The robot's 13 kg battery, 172 × 330 mm, must slide out at the rear on a carrier; 40 a year. Datum: the carrier's underside on the robot's axis, y to the rear, z up. Two plastic runners, from y = −150 to 410, support it from x = ±77 to ±91; their hooks start 28 mm up and reach in to ±87.5. The battery's middle is at y = 25. Strap studs, M6, stand at y = −162 and 212. A stop catches the inner edge at y = −174. Screws hold the carrier to a rail at (±66, 430) and to posts at (±110, 391), z = 102. Between the posts it must close a gap 190 mm wide, from z = 65 to 150, and carry a 22 mm socket at x = −55 and a fuse with M4 screws at x = 3 and 77, all at z = 170. An 80 mm fan blows up at y = 290. The way out is 200 mm wide below z = 90 and 240 mm above 139. Allow three times the battery's weight for sills.

One piece of 2 mm aluminium 5052 can be floor, sides and front. At three times its weight the battery puts 380 N on the floor. Over the 154 mm between runners that is 22 N mm per millimetre of length, or 33 MPa, well within the alloy.

The sides are 27 mm high and 180 mm apart outside, so they pass under the hooks with 1 mm to spare, and the hooks keep the pan from tipping for as long as they hold its inner end. They let go when it is 584 mm out, and the battery's middle is then 199 mm beyond the runners. A table or a second pair of hands must carry the outer end before that, or 13 kg falls.

The front is a tongue cut from the floor and bent up at y = 391. Floor tabs on both sides of it run on to the rail screws. The tongue starts as a 90 mm neck and widens to 194 mm only at z = 62; in the flat blank the wide part then lies beyond the tabs. Two ears reach the posts and leave through the open height between the two rear openings.

A 76 mm hole lets the fan's air through. Black powder coat finishes the visible front.

The part in CadQuery (millimetres):

```python
"""Battery pan. A drawer, with its origin under the robot's axis. Its front closes the slot, and the two tabs beside it are screwed to the end rail."""

import cadquery as cq

PANEL_HOLE = 22.3
FLOOR_Z = 40
FLOOR_T = 3
FLOOR_TOP = FLOOR_Z + FLOOR_T
BAR = 30
RAIL_X = 110
END_Y = 430
REAR_POST_Y = 375
RAIL_TOP = FLOOR_TOP + BAR
CLEAR = {3: 3.4, 4: 4.5, 5: 5.5, 6: 6.6, 8: 9}  # clearance holes
CLINCH = {4: (5.4, 7.9, 2), 5: (6.4, 8.7, 2), 6: (8.7, 11, 4)}  # shank, body, height
BATTERY_Y = 25
SHEET_T, SHEET_R = 2, 2
PAN_INSIDE = 176
PAN_H = 27
PAN_Y = (-174, END_Y + BAR / 2)
PAN_NECK, PAN_FRONT, PAN_FRONT_Z, PAN_EAR, PAN_EAR_Z, PAN_SCREW_X = 90, 194, (135, 268), 244, 175, 66
STRAP_STUD = 187
FAN_Y = 290
FAN_BORE = 76
MAIN_FUSE_AT, MAIN_FUSE_BOLTS = (40, 243), (-37, 37)  # its middle, its screws from the middle
BATTERY_SOCKET_X = -55
LINER_T = 1
LINER_Y = REAR_POST_Y + (BAR + LINER_T) / 2
SIDES = (1, -1)

PAN_FRONT_Y = LINER_Y + LINER_T / 2
STRAP_FEET = [(0, BATTERY_Y + s * STRAP_STUD) for s in SIDES]
PAN_SCREWS = [(s * PAN_SCREW_X, END_Y) for s in SIDES]

(low, top), ear, root = (z - RAIL_TOP for z in PAN_FRONT_Z), PAN_EAR_Z - RAIL_TOP, PAN_FRONT_Y - SHEET_R
fuse_z = MAIN_FUSE_AT[1] - RAIL_TOP
foot_y = root - 10
foot = PAN_FRONT_Y - foot_y
upright_plane = cq.Workplane("XZ", origin=(0, PAN_FRONT_Y, 0))

# the neck, bent forward into a foot
neck = (
    cq.Workplane("XY")
    .box(PAN_NECK, foot + SHEET_T, ear, centered=(True, False, False))
    .edges("|X and <Z and >Y")
    .fillet(SHEET_R + SHEET_T)
    .translate((0, foot_y, 0))
)
neck_inside = (
    cq.Workplane("XY")
    .box(PAN_NECK, foot, ear, centered=(True, False, False))
    .edges("|X and <Z and >Y")
    .fillet(SHEET_R)
    .translate((0, foot_y, SHEET_T))
)
# the front and its ears
front = (
    upright_plane.center(0, (low + top) / 2)
    .rect(PAN_FRONT, top - low)
    .extrude(-SHEET_T)
    .edges("|Y")
    .fillet(8)
)
ears = upright_plane.center(0, ear).rect(PAN_EAR, 20).extrude(-SHEET_T).edges("|Y").fillet(5)

upright = (
    neck.cut(neck_inside)
    .union(front)
    .union(ears)
    .edges("|Y")
    .edges(cq.selectors.BoxSelector((-PAN_NECK / 2 - 1, 0, low - 1), (PAN_NECK / 2 + 1, PAN_Y[1], low + 1)))
    .fillet(8)
    .edges("|Y")
    .edges(cq.selectors.BoxSelector((-PAN_FRONT / 2 - 1, 0, ear - 11), (PAN_FRONT / 2 + 1, PAN_Y[1], ear + 11)))
    .fillet(2)
    .copyWorkplane(upright_plane)
    .pushPoints([(s * RAIL_X, ear) for s in SIDES])
    .hole(CLEAR[6], SHEET_T)
    .pushPoints([(BATTERY_SOCKET_X, fuse_z)])
    .hole(PANEL_HOLE, SHEET_T)
    .pushPoints([(MAIN_FUSE_AT[0] + bolt, fuse_z) for bolt in MAIN_FUSE_BOLTS])
    .hole(CLINCH[4][0], SHEET_T)
)

length = PAN_Y[1] - PAN_Y[0]
inside = (
    cq.Workplane("XY")
    .box(PAN_INSIDE, length, PAN_H, centered=(True, False, False))
    .edges("|Y and <Z")
    .fillet(SHEET_R)
    .translate((0, PAN_Y[0], SHEET_T))
)
notch = (
    cq.Workplane("XY", origin=(0, PAN_Y[1], 0))
    .rect(PAN_NECK + 8, 2 * (PAN_Y[1] - root + 4))
    .extrude(SHEET_T)
    .edges("|Z")
    .fillet(2)
)
pan = (
    cq.Workplane("XY")
    .box(PAN_INSIDE + 2 * SHEET_T, length, PAN_H, centered=(True, False, False))
    .edges("|Y and <Z")
    .fillet(SHEET_R + SHEET_T)
    .translate((0, PAN_Y[0], 0))
    .cut(inside)
    .cut(notch)
    .copyWorkplane(cq.Workplane("XY", origin=(0, 0, SHEET_T)))
    .pushPoints([(0, FAN_Y)])
    .hole(FAN_BORE, SHEET_T)
    .pushPoints(STRAP_FEET)
    .hole(6, SHEET_T)
    .pushPoints(PAN_SCREWS)
    .hole(CLEAR[6], SHEET_T)
    .union(upright)
)

result = pan
```
